Houses an optical fork that counts drops falling from a moving nozzle. Datum: the drops' line; x toward the collector's front, y toward the housing's open back, z up from the housing's underside.

- Infrared fork: 18.6 long (x), 5 thick, 15.2 deep, 10 mm gap. Its beam lies 2.5 mm behind the tips and must cross the drops at z 7.
- The fork sits on a 1.6 mm board with plugs 3 mm high behind, opening downward. Leads come from below.
- Nozzle: 2 mm tube ending at z 22, in a fitting 8 mm across above z 26. Drops are about 4 mm wide.
- A steel lid closes the back at y 19.6, with screws (2.2 mm, tapping) at x -8.5 and 5, z 15. A 2 mm foam seal there covers the whole back and wants 0.7 mm of squeeze at the rim. A steel roof lies at z 32.5.
- Keep out daylight and splashes of water, methanol and acetonitrile.
- 1,000 a year.

A window for the beam would be a leak, so I have none: black cyclic olefin copolymer that passes infrared lets the beam through a closed wall and stops visible light. Two hollow cheeks, with 1 mm walls, reach forward round the fork's arms. Between them the drops have 7.6 mm.

The box's front face stands at y 5, 1 mm clear of the nozzle's fitting. With the beam on the drops' line, the board's face comes to 15.2 - 2.5 = 12.7 mm, where moulded ribs take it for bonding. Behind the board are 4 mm to the rim; the foam stands 0.7 mm inside it, which leaves 3.3 mm for the plugs.

The rim ends at y 18.3, but two screw bosses go on to 19.6. The lid seats on them, so the seal is squeezed by 0.7 mm however hard the screws are driven.

The leads enter by a notch in the underside, 8.5 mm wide, which also drains the box. Walls are 1.2 mm with draft toward the front.

Polycarbonate would be tougher, but acetonitrile and methanol both craze it, soonest at the screw bosses, which stay under stress, and wiping off splashes doesn't undo a crack. The copolymer withstands both. It is more brittle, so the screws must be tried in it. Oil and skin grease can craze it, so it is handled in gloves and the screws go in clean and dry. The seal must hold no oil either, as it lies against the rim and bosses for good: closed-cell polyethylene foam will do, but the usual EPDM foam is made with oil. It takes glue poorly, so the ribs are treated with plasma before the board is bonded; the usual primers for polyolefins carry heptane, which attacks it.

One demand is missed. Daylight holds infrared too, which these walls let through: they stop only its visible part, so the collector must stand out of direct sun.

The model, in build123d:

```python
"""Drop counter. Black cyclic olefin copolymer that passes infrared: it keeps visible light off the receiver, and with the lid on, its only opening is the leads' notch in its underside, which also drains it."""

import math
from build123d import *

Y = Vector(0, 1, 0)
Z = Vector(0, 0, 1)
SIDES = (1, -1)
UP = (Align.CENTER, Align.CENTER, Align.MIN)
DRAFT = 0.6
LEAN = math.tan(math.radians(DRAFT))
PCB_T = 1.6
COUNTER_FACE = 5
COUNTER_WALL = 1.2
COUNTER_RIB = 1
PLUG_ROOM = 4
FORK_L = 18.6
FORK_W = 5
FORK_H = 15.2
FORK_GAP = 10
FORK_TIP = 2.5
FORK_Z = 7
COUNTER_BOARD_Y = FORK_H - FORK_TIP
COUNTER_BACK = COUNTER_BOARD_Y + PCB_T + PLUG_ROOM
GASKET_T = 2
GASKET_SQUEEZE = 0.7
LID_Y = COUNTER_BACK + GASKET_T - GASKET_SQUEEZE
COUNTER_OUTLINE = (-11.5, 8, 15, 14, 31)  # from the drop's path: rear, front, front of the foot; heights of foot and top
COUNTER_SCREWS, COUNTER_BOSS_D, COUNTER_SEAT = [(-8.5, 15), (5, 15)], 4.4, (-1.75, 10.9)
LEADS_X = -1.75
LEADS_NOTCH = 8.5


def side(y):
    return Plane.XZ.offset(-y)


def plan(z):
    return Plane.XY.offset(z)


def facing(point, way, across=None):
    """A place whose z points along way."""
    return Location(Plane(origin=point, x_dir=across, z_dir=way))


def outline(plane, corners):
    """A polygon; a corner with a third number is rounded by that radius."""
    with BuildSketch(plane) as sketch:
        Polygon(*[tuple(c[:2]) for c in corners], align=None)
        for u, v, *radius in corners:
            if radius and radius[0]:
                fillet(sketch.vertices().sort_by_distance((u, v, 0))[0], radius[0])
    return sketch.sketch


def panel(plane, u0, u1, v0, v1, radius=0):
    return outline(plane, [(u0, v0, radius), (u1, v0, radius), (u1, v1, radius), (u0, v1, radius)])


def boss(point, way, d, height, mode=Mode.ADD):
    """A moulded boss or core hole that stands along way, d across at its tip."""
    with Locations(facing(point, way)):
        Cone(d / 2 + height * LEAN, d / 2, height, align=UP, mode=mode)


def counter_corners(inset=0):
    rear, tall, foot, step, top = COUNTER_OUTLINE
    r = max(2 - inset, 0.5)
    return [(rear + inset, inset, r), (foot - inset, inset, r), (foot - inset, step - inset, r), (tall - inset, step - inset, 0.5 + max(inset, 0)), (tall - inset, top - inset, r), (rear + inset, top - inset, r)]


def counter_body(inset):
    with BuildPart() as body:
        extrude(outline(side(COUNTER_BACK), counter_corners(inset)), COUNTER_BACK - COUNTER_FACE - inset, dir=-Y)
        draft(body.faces().filter_by(lambda f: abs(f.normal_at().Y) < 0.1), Plane((0, COUNTER_BACK, 0), z_dir=-Y), DRAFT)
    return body.part


def cheeks(inset):
    """The two cheeks of the notch, which hold the fork's emitter and receiver; inset by one rib, their hollows."""
    more, start = COUNTER_RIB + 0.25 - inset, COUNTER_FACE + COUNTER_WALL
    with BuildPart() as pair:
        for s in SIDES:
            section = panel(side(start), s * (FORK_GAP / 2 - more), s * (FORK_L / 2 + more), FORK_Z - FORK_W / 2 - more, FORK_Z + FORK_W / 2 + more)
            extrude(section, start + FORK_TIP + more, dir=-Y, taper=DRAFT)
    return pair.part


wall, floor, (rear, _, foot, _, top), (x, z), rib = COUNTER_WALL, COUNTER_FACE + COUNTER_WALL, COUNTER_OUTLINE, COUNTER_SEAT, COUNTER_RIB / 2 + 0.07
x0, x1 = LEADS_X - LEADS_NOTCH / 2, LEADS_X + LEADS_NOTCH / 2
with BuildPart() as box:
    add([counter_body(0), cheeks(0)])
    add([counter_body(wall), cheeks(COUNTER_RIB)], mode=Mode.SUBTRACT)
    for seat in ((rear + wall / 2, foot - wall / 2, z - rib, z + rib), (x - rib, x + rib, z, top - wall / 2)):  # the board is bonded on these ribs
        extrude(panel(side(floor), *seat), COUNTER_BOARD_Y - floor, dir=Y, taper=DRAFT)
    for x, z in COUNTER_SCREWS:
        boss((x, floor, z), Y, COUNTER_BOSS_D, LID_Y - floor)
        boss((x, LID_Y, z), -Y, 1.6, COUNTER_BACK - floor, Mode.SUBTRACT)
    notch = [(x0, COUNTER_BACK), (x0 + 0.3, COUNTER_BACK - PLUG_ROOM), (x1 - 0.3, COUNTER_BACK - PLUG_ROOM), (x1, COUNTER_BACK)]
    extrude(outline(plan(wall + 0.2), notch), wall + 1, dir=-Z, mode=Mode.SUBTRACT)

result = box.part
```
